This is the seal between a robot joint's housing and its plastic cover. It must keep out dust and splashing water (IP54), and survive the cover being taken off for service.

Both rims are flat and parallel, but tilted 16° to the joint axis. Seen along that axis, the housing's rim is a round band from 112.4 to 118.8 mm in diameter. The cover stands on posts, which leave a gap of 2.1 mm along the axis, or 2.0 mm square to the rim. Four small screws hold the cover, so the seal must yield easily. It must stay on the housing when the cover is lifted off.

Quantity: 6,000 a year.

Only light screws press on a moulded cover, so a solid rubber ring would bow it between them. Closed-cell foam gives way easily and still stops water.

I cut it from sheet 3 mm thick. In the 2.0 mm gap it is squeezed by a third, which leaves something to take up unevenness in both rims.

A round band on a tilted plane is an ellipse, so the ring is cut as one: 123.8 x 119 mm outside and 117.1 x 112.6 inside. Laid on the slope it looks round again and covers the rim with a band 3.2 wide.

The sheet is self-adhesive on one side and sticks to the housing, so the ring stays put when the cover comes off. A flat die cuts it in one stroke, with no joint that could leak.

The part in OpenSCAD (millimetres):

```openscad
// Large gasket.

$fn = 256;

SLANT = 16;
GASKET_FREE = 3;

barrel_d = 117;

module gasket_ellipse(r) {
    scale([1 / cos(SLANT), 1]) circle(r);
}

linear_extrude(GASKET_FREE)
    difference() {
        gasket_ellipse(barrel_d / 2 + 1);
        gasket_ellipse(barrel_d / 2 - 2.2);
    }
```
